This is the body of a table sewing machine with a seafaring look, 1,000 a year; mm from needle axis (x), middle plane (y), table (z). Along x it carries two 7.86 mm shafts at y/z 0/155.5 and 9.4/57.4, and from face x 181 an M8 wheel stud at 0/106; upright run two 5.96 mm bars at x/y 0/−3 (top in an 8 mm bush) and −1.5/8, with a needle cam inside x −8…11, z 133…186. It holds the base (M6, x 48 and 160, z 15), shuttle housing (M4, x 46, y 9.4±20, z 68), head cover (M2.5, x −8, y/z −10/129 and 2.5/190), gear guard (M3, 175/6.5/168 and 175/−18.6/57.6), winder (M4, 159.5/−28/61), tensioner (M5, 88/0/197), thread pin (M2, −3.5/−10.5/196), the take-up spring's 0.5 mm leg (8.2/0/196) and 4 mm posts at 10.5/3.7/196 and 152.5/0/169.5, the last for 32 mm reels; cloth needs 130 mm beside the needle; the head lifts 5 kg; the shafts are oiled by hand.

One piece has to hold every bearing in line and look like ship's gear, so I cast it in grey iron as a bent rope. Green sand suits 1,000 a year. The mould parts on the middle plane, plain sides have 1.5 degrees of draft, and the strands slant alike on both halves so that the rope leaves the sand.

The rope is 16.5 mm thick and about 12.9 mm in its valleys. Lifting 50 N at the head, 156 mm from the pillar, gives 50 x 156 / (0.098 x 12.9³) = 37 N/mm², which is low for iron. But the reel's clearing bites into the arch at x 136 and leaves 7.5 of the 12.9 mm there. Alone, with a section modulus of about 73 mm³, that would carry 50 x 136 / 73 = 93 N/mm², nearly half of what a common grey iron (200 N/mm²) breaks at, and too much for a brittle frame that is picked up with a jerk. So a web 10 mm thick fills the corner between the arch and the upper shaft's bearing, reaching 5 mm in from the arch's inner edge; the section there is 12.5 mm deep and carries 50 x 136 / (10 x 12.5² / 6) = 26 N/mm², and the reel's post stays where it is. The pillar leaves about 146 mm for cloth.

Seats carry 1.5 mm of stock and are milled; only the gear guard's lower lug stays as cast. Each shaft's two bearings are reamed to 7.9 mm from the wheel's end, the near one guiding the tool to the far one. Drilled holes bring oil to all four. The reel's seat is cleared to 33 mm. Black paint covers the rest.

The model, in CadQuery:

```python
"""Frame."""

from math import copysign, cos, radians, sin
import cadquery as cq

X, Y, Z = cq.Vector(1, 0, 0), cq.Vector(0, 1, 0), cq.Vector(0, 0, 1)
PITCH = {1.6: 0.35, 2: 0.4, 2.5: 0.45, 3: 0.5, 4: 0.7, 5: 0.8, 6: 1, 8: 1.25}
FLOAT = 0.1
DRAFT, STOCK = 1.5, 1.5  # of the castings
MODULE = 1.5
RING_TEETH = 88
PINION_TEETH = 22
CENTRES = MODULE * (RING_TEETH - PINION_TEETH) / 2
LEAN = 2 * 360 / (RING_TEETH - PINION_TEETH)  # the lower shaft lies behind the middle, where both pinions mesh alike
WHEEL_Z = 106
BOSS_X = 181
SHAFT = 7.9
UPPER_Z, LOWER_Y, LOWER_Z = WHEEL_Z + CENTRES, CENTRES * sin(radians(LEAN)), WHEEL_Z - CENTRES * cos(radians(LEAN))
RIM_BORE = 145
GUARD_SCREW_X, GUARD_T, GUARD_TAB, GUARD_HOLE = 175, 1.21, 11, 4.5
GUARD_BENDS = [(92, 12.5, 1.5), (-62, 10, 1.5), (112, 41, 1.5), (-52, 10, 12)]  # angle, inside radius, flat after it
FOOT_Z = 15
FEET_X = (48, 160)
HEAD_LEFT, HEAD_WALL, HEAD_RIGHT, HEAD_HALF = -8, 11, 16, 14
HEAD_BOTTOM, WINDOW_BOTTOM, WINDOW_TOP, HEAD_TOP = 125, 133, 186.5, 196
PILLAR_X, SEAT_Z, TENSION_X, TENSION_Z = 166, 168, 88, 197
SPOOL_X, SPOOL_Z, SPOOL_ROOM = 152.5, 169.5, 33  # for reels to 32 across
FACE_SCREWS = [(-10, 129), (2.5, 190)]
ROPE_PATH = [(35, 150), (39, 167), (53, 180), (70, 186), (87, 188), (105, 185.5), (121, 179), (136, 168), (148, 151), (154.5, 130),
             (156, 105), (154, 82), (146.5, 61), (133, 44.5), (115, 34), (92, 28.5), (70, 29.5), (52, 39)]
RIDGE = [(x, z, 3.6, 5.2) for x, z in ((34, 161), (41.5, 175.5), (53, 185.3), (69, 191.5), (87, 193.5), (106, 191), (124, 183.5), (140, 171.5), (149, 160))]
ROPE_END = [(35, 152, 6.5, 6.5), (38, 143.5, 6.5, 7), (44.5, 140, 6, 7), (50.5, 143.5, 4.5, 5)]
CORDS = [((-4.5, 192), (11.5, 192), 6), ((13.4, 187), (13.4, 133), 4.4), ((-5, 128.3), (12, 128.3), 5)]  # round the head's open sides
EAR, EAR_Z = [(71, 0, 7, 3.6), (71, 11, 6.4, 3.3), (71, 18, 5, 2.8), (71, 22, 1.8, 1.6)], 190  # behind the arch, with a thread eye
COLLARS = [(19.3, 15.7, 6), (27.4, 11.9, 5.2)]  # cords on the neck: x, radius, thickness
PLATE_Z = 87
PLATE_T = 5
NEEDLE_Y = -3
BAR = 6
BUSH = 8
POST_X, POST_FLAT, TAKE_UP_T, TAKE_UP_GAP = 10.5, 3.3, 1.52, 2.6
POST_Y = NEEDLE_Y + TAKE_UP_T / 2 + TAKE_UP_GAP + POST_FLAT
COIL_WIRE = 0.5
COIL_RADIUS = 2.3
COIL_Y = POST_Y - POST_FLAT - COIL_WIRE / 2 - FLOAT
THREAD_PIN = (-3.5, -10.5)
PRESSER_X = -1.5
PRESSER_Y = 8
RACE_RIGHT = 45.5
RACE_BOTTOM = 47
RACE_TOP = PLATE_Z - PLATE_T
RACE_SCREWS, FLANGE_X = [(LOWER_Y - 20, 68), (LOWER_Y + 20, 68)], 53
SHIM_T = 0.46  # chosen at assembly, so that the shuttle's point passes 0.1 from the needle
RACE_SEAT = RACE_RIGHT + SHIM_T
TYRE = 14
TYRE_CORD = 2
WINDER_RADIUS = RIM_BORE / 2 - TYRE / 2 - TYRE_CORD + 0.2  # the tyre is squeezed 0.2 on the rim
WINDER_Y, WINDER_Z = -WINDER_RADIUS * sin(radians(45)), WHEEL_Z - WINDER_RADIUS * cos(radians(45))
WINDER_ARM = 17
LUG_X = 159.5
LUG_ROOT = -14


def outline(*corners):
    """A sketch through corners (u, v); a third number rounds the corner."""
    sketch = cq.Sketch().face(cq.Wire.makePolygon([cq.Vector(*corner[:2]) for corner in corners], close=True))
    for u, v, radius in [corner for corner in corners if len(corner) == 3]:
        sketch = sketch.reset().vertices(cq.selectors.NearestToPointSelector((u, v))).fillet(radius)
    return sketch.reset()


def on_shaft(y, z):
    """A workplane whose y runs along the shafts."""
    return cq.Workplane("ZX", origin=(0, y, z))


def upright(x, z=0):
    """A workplane whose y runs up."""
    return cq.Workplane("XZ", origin=(x, 0, z))


def turn(workplane, *corners):
    """Revolves corners (diameter, y) about the workplane's y."""
    profile = outline(*[(d / 2, *rest) for d, *rest in corners])
    return workplane.placeSketch(profile).revolve(360, (0, 0, 0), (0, 1, 0))


def block(x0, x1, y0, y1, z0, z1):
    return cq.Workplane("XY").box(x1 - x0, y1 - y0, z1 - z0, centered=False).translate((x0, y0, z0))


def drafted(sketch, up, down, x=0, z=0):
    """Extrudes a sketch both ways from the parting plane, with draft."""
    parting = upright(x, z).placeSketch(sketch)
    body = cq.Workplane("XY")
    for length in (up, -down):
        if length:
            body = body.union(parting.extrude(length, taper=DRAFT))
    return body


def drill(at, way, d, depth, kind="drill", sink=0):
    """A hole from a point: drill, ream, tap (blind), thread (through) or spot (flat bottom), with a countersink of that diameter."""
    at = cq.Vector(at)
    hole = cq.Workplane(obj=cq.Solid.makeCylinder(d / 2, depth, at, way))
    if kind == "drill":
        hole = hole.union(cq.Workplane(obj=cq.Solid.makeCone(d / 2, 0, 0.3 * d, at + way * depth, way)))
    if kind == "tap":
        hole = hole.union(cq.Workplane(obj=cq.Solid.makeCylinder((d - PITCH[d]) / 2, depth + 2 * PITCH[d], at, way)))
    if sink:
        hole = hole.union(cq.Workplane(obj=cq.Solid.makeCone(sink / 2, 0, sink / 2, at, way)))
    return hole


def rope(path, d, slant):
    """A rope along a path in the XY plane. Its strands slant alike above and below, so that it draws from the sand"""
    slant = radians(slant)
    count = round(path.Length() * cos(slant) / (0.45 * d))

    def ring(k, size):
        along = path.tangentAt(k / count)
        way = along * cos(slant) + Z.cross(along) * sin(slant)
        oval = cq.Edge.makeEllipse(size * d / 2 / cos(slant), size * d / 2, pnt=path.positionAt(k / count), dir=way, xdir=Z.cross(way))
        return cq.Wire.assembleEdges([oval])

    faces = [cq.Face.makeFromWires(ring(k, 0.78)) for k in (0, count)]
    for k in range(count):
        strand = cq.Solid.makeLoft([ring(k, 0.78), ring(k + 0.5, 1), ring(k + 1, 0.78)])
        faces += [face for face in strand.Faces() if face.geomType() != "PLANE"]
    return cq.Solid.makeSolid(cq.Shell.makeShell(faces))


def tendril(stations):
    """A smooth bar of oval section through stations (x, y, half width, half thickness)."""
    points = [cq.Vector(x, y) for x, y, *_ in stations]
    params = [0.0]
    for start, end in zip(points, points[1:]):
        params.append(params[-1] + (end - start).Length)
    path = cq.Edge.makeSpline(points, parameters=params)
    ovals = []
    for point, param, (_, _, wide, thick) in zip(points, params, stations):
        way = path.tangentAt(param, mode="parameter")
        oval = cq.Edge.makeEllipse(wide, thick, pnt=point, dir=way, xdir=Z.cross(way), angle1=-90, angle2=270)
        ovals.append(cq.Wire.assembleEdges([oval]))
    return cq.Solid.makeLoft(ovals)


def bent(t, first, bends):
    """The end of the middle line of a strip t thick that starts along x: a flat, then bends (angle, inside radius, flat after it)."""
    x, y, heading = first, 0, 0
    for angle, radius, flat in bends:
        r, turned = copysign(radius + t / 2, angle), heading + radians(angle)
        x += r * (sin(turned) - sin(heading)) + flat * cos(turned)
        y += r * (cos(heading) - cos(turned)) + flat * sin(turned)
        heading = turned
    return x, y


GUARD_REACH, GUARD_DROP = bent(GUARD_T, GUARD_TAB, GUARD_BENDS)
GUARD_END_Y, GUARD_END_Z = GUARD_TAB - GUARD_REACH, SEAT_Z + GUARD_T / 2 - GUARD_DROP
GUARD_SCREWS = [(cq.Vector(GUARD_SCREW_X, GUARD_TAB - GUARD_HOLE, SEAT_Z), -Z), (cq.Vector(GUARD_SCREW_X, GUARD_END_Y + GUARD_T / 2, GUARD_END_Z + GUARD_HOLE), Y)]


def frame_casting():
    left, top = HEAD_LEFT - STOCK, HEAD_TOP + STOCK
    parts = [
        drafted(outline((left, HEAD_BOTTOM), (HEAD_RIGHT, HEAD_BOTTOM, 2), (HEAD_RIGHT, top, 2), (left, top), (left, WINDOW_TOP), (HEAD_WALL - STOCK, WINDOW_TOP, 2),
                        (HEAD_WALL - STOCK, WINDOW_BOTTOM, 2), (left, WINDOW_BOTTOM)), HEAD_HALF, HEAD_HALF),
        turn(on_shaft(0, UPPER_Z), (0, 15), (35, 15.4, 3), (35, 23.2, 3.2), (25, 23.8), (27, 25.5, 2), (27, 30.4, 3), (19, 31), (15, 41), (0, 41.4)),  # neck with two collars
        turn(on_shaft(0, UPPER_Z), (0, 129), (14, 129.2, 1), (17, 150), (17, BOSS_X + STOCK - 0.3), (0, BOSS_X + STOCK)),
        turn(on_shaft(0, WHEEL_Z), (0, 158), (20, 158), (20, BOSS_X + STOCK - 0.3), (0, BOSS_X + STOCK)),
        drafted(outline((150, FOOT_Z - STOCK), (170, FOOT_Z - STOCK), (PILLAR_X, 34), (PILLAR_X + 4, 60), (PILLAR_X + 4, 162), (153, 162), (160, 105), (151, 62), (139, 44), (153, 30)), 6.5, 6.5),  # back of the pillar
        drafted(outline((151, FOOT_Z - STOCK), (169, FOOT_Z - STOCK), (165, 26), (154, 26)), 11, 11),  # foot
        drafted(outline((127.5, 160), (131, 160), (136, 168), (121, 179), (105, 185.5)), 5, 5),  # web between arch and bearing, where the reel's clearing cuts the arch
        drafted(outline((40, FOOT_Z - STOCK), (56, FOOT_Z - STOCK), (FLANGE_X + 1, 60), (RACE_RIGHT - STOCK, 60), (RACE_RIGHT - STOCK, 44), (40, 38)), 11, 11),
        drafted(outline((RACE_RIGHT - STOCK - 1, 56), (FLANGE_X + 1, 56), (FLANGE_X + 1, 76), (RACE_RIGHT - STOCK - 1, 76)), 17, LOWER_Y + 26),  # flange for the race
    ]
    for x0, x1 in ((RACE_RIGHT - STOCK, 62), (147, BOSS_X + STOCK)):
        parts += [
            turn(on_shaft(LOWER_Y, LOWER_Z), (0, x0 + 0.3), (16.6, x0 + 0.7), (16.6, x1 - 0.7), (0, x1 - 0.3)),
            drafted(outline((x0, LOWER_Z - 8.8), (x1, LOWER_Z - 8.8), (x1, LOWER_Z + 8.8), (x0, LOWER_Z + 8.8)), 4, LOWER_Y),
        ]
    lug = GUARD_SCREWS[1][0]
    parts += [
        drafted(outline((-5.5, -5, 3), (5.5, -5, 3), (5.5, 5, 3), (-5.5, 5, 3)), -lug.y, 0, lug.x, lug.z),  # lug for the guard
        turn(upright(SPOOL_X, SPOOL_Z), (0, -7), (27, -4.5, 1), (27, 1), (0, STOCK + 0.2)),
        drafted(outline((-13, -4), (13, -4), (13, 1.3), (-13, 1.3)), 0, 14.5, SPOOL_X, SPOOL_Z),
        drafted(outline((SPOOL_X - 8, 158), (BOSS_X, 158), (BOSS_X, SEAT_Z + STOCK), (SPOOL_X - 8, SEAT_Z + STOCK)), 3, GUARD_TAB),
        drafted(outline((LUG_X - STOCK - 0.5, WINDER_Z - 5.5), (PILLAR_X, WINDER_Z - 5.5), (PILLAR_X, WINDER_Z + 5.5), (LUG_X - STOCK - 0.5, WINDER_Z + 5.5)), -WINDER_Y - WINDER_ARM + 4.5, 0),  # lug for the winder
        turn(upright(TENSION_X), (0, 188), (13, 188), (16, TENSION_Z - 2), (16, TENSION_Z + STOCK - 0.2), (0, TENSION_Z + STOCK)),
    ]

    middle = cq.Location(cq.Plane.named("XZ"))
    ridges = [tendril(stations).moved(middle) for stations in (RIDGE, ROPE_END)]
    cords = []
    for side in (-1, 1):
        face = cq.Location(cq.Plane.named("XZ", (0, -side * (HEAD_HALF - 0.5), 0)))
        cords += [rope(cq.Edge.makeLine(cq.Vector(*start), cq.Vector(*end)), d, 35).moved(face) for start, end, d in CORDS]
    collars = []
    for x, radius, d in COLLARS:
        round_neck = cq.Location(cq.Plane((x, 0, UPPER_Z), (0, 0, 1), (1, 0, 0)))
        collars += [rope(cq.Edge.makeCircle(radius, angle1=side - 45, angle2=side + 45), d, 10).moved(round_neck) for side in (90, 270)]
    arch = rope(cq.Edge.makeSpline([cq.Vector(x, z) for x, z in ROPE_PATH]), 16.5, -48).moved(middle)
    parts += [
        cq.Workplane(obj=tendril(EAR)).translate((0, 0, EAR_Z)),
        cq.Workplane("XY").newObject(ridges),
        cq.Workplane("XY").newObject(cords),
        cq.Workplane("XY").newObject(collars),
        cq.Workplane(obj=arch),
    ]

    casting = parts[0]
    for part in parts[1:]:
        casting = casting.union(part)
    return casting


def screw_notch():
    """Under head and face plate: room for the needle screw and its screwdriver"""
    return outline((-2.9, -6), (2.9, -6), (2.9, 5.8, 2.5), (-2.9, 5.8, 2.5))


frame = (
    block(HEAD_LEFT, BOSS_X, -40, 40, FOOT_Z, 205)  # what milling and drilling leave of the casting
    .cut(block(HEAD_LEFT, 20, -20, 20, HEAD_TOP, 205))
    .cut(block(35, RACE_SEAT, -20, 40, RACE_BOTTOM - 2, RACE_TOP))
    .cut(block(PILLAR_X, BOSS_X, -20, 20, SEAT_Z, 205))
    .cut(block(TENSION_X - 10, TENSION_X + 10, -10, 10, TENSION_Z, 205))
    .cut(cq.Workplane("YZ", origin=(HEAD_LEFT, NEEDLE_Y, HEAD_BOTTOM)).placeSketch(screw_notch()).extrude(-2 - HEAD_LEFT))
    .cut(block(LUG_X - 5, LUG_X, -40, LUG_ROOT, WINDER_Z - 8, WINDER_Z + 8))
)

holes = [
    drill((SPOOL_X, 0, SPOOL_Z + 12), -Z, SPOOL_ROOM, 12, "spot"),
    drill((HEAD_LEFT, 0, UPPER_Z), X, 33, HEAD_WALL - HEAD_LEFT, "spot"),
]
for y, z, x in ((0, UPPER_Z, HEAD_WALL), (LOWER_Y, LOWER_Z, RACE_SEAT)):  # each shaft's bearings are cut in line from the wheel's end: the near one pilots the long tools for the far one
    holes.append(drill((BOSS_X, y, z), -X, SHAFT, 55, "ream"))
    holes.append(drill((x + 40, y, z), -X, SHAFT, 41, "ream"))
holes.append(drill((BOSS_X, 0, WHEEL_Z), -X, 8, 14, "tap"))
holes.append(drill((LUG_X, WINDER_Y + WINDER_ARM, WINDER_Z), X, 4, PILLAR_X - LUG_X, "thread"))
for x in FEET_X:
    holes.append(drill((x, 0, FOOT_Z), Z, 6, 12, "tap"))
for y, z in RACE_SCREWS:
    holes.append(drill((FLANGE_X + 1, y, z), -X, 4.5, FLANGE_X + 1 - RACE_SEAT, sink=11))
for y, z in FACE_SCREWS:
    holes.append(drill((HEAD_LEFT, y, z), X, 2.5, 4.6, "tap"))
for x, y in ((0, NEEDLE_Y), (PRESSER_X, PRESSER_Y)):
    holes.append(drill((x, y, HEAD_TOP), -Z, BAR, HEAD_TOP - HEAD_BOTTOM, "ream"))
holes += [
    drill((0, NEEDLE_Y, HEAD_TOP), -Z, BUSH, HEAD_TOP - WINDOW_TOP + 1, "ream"),
    drill((POST_X, POST_Y, HEAD_TOP), -Z, 4, 6, "ream"),
    drill((*THREAD_PIN, HEAD_TOP), -Z, 2, 5.4, "tap"),
    drill((POST_X - COIL_RADIUS, COIL_Y, HEAD_TOP), -Z, 0.6, 3),
    drill((TENSION_X, 0, TENSION_Z), -Z, 5, 8.5, "tap"),
    drill((SPOOL_X, 0, SPOOL_Z), -Z, 4, 6, "ream"),
    drill((EAR[0][0], 16, EAR_Z + 4), -Z, 3, 8),
]
for at, way in GUARD_SCREWS:
    holes.append(drill(at, way, 3, 5.6, "tap"))
slant = (Y + Z).normalized()
for at, way in (((27.4, 0, UPPER_Z), Z), ((134, 0, UPPER_Z), slant), ((58, LOWER_Y, LOWER_Z), slant), ((175, LOWER_Y, LOWER_Z), slant)):  # oil holes
    holes.append(drill(cq.Vector(at) + way * 14, -way, 2, 12))
for hole in holes:
    frame = frame.cut(hole)

result = frame.intersect(frame_casting())
```
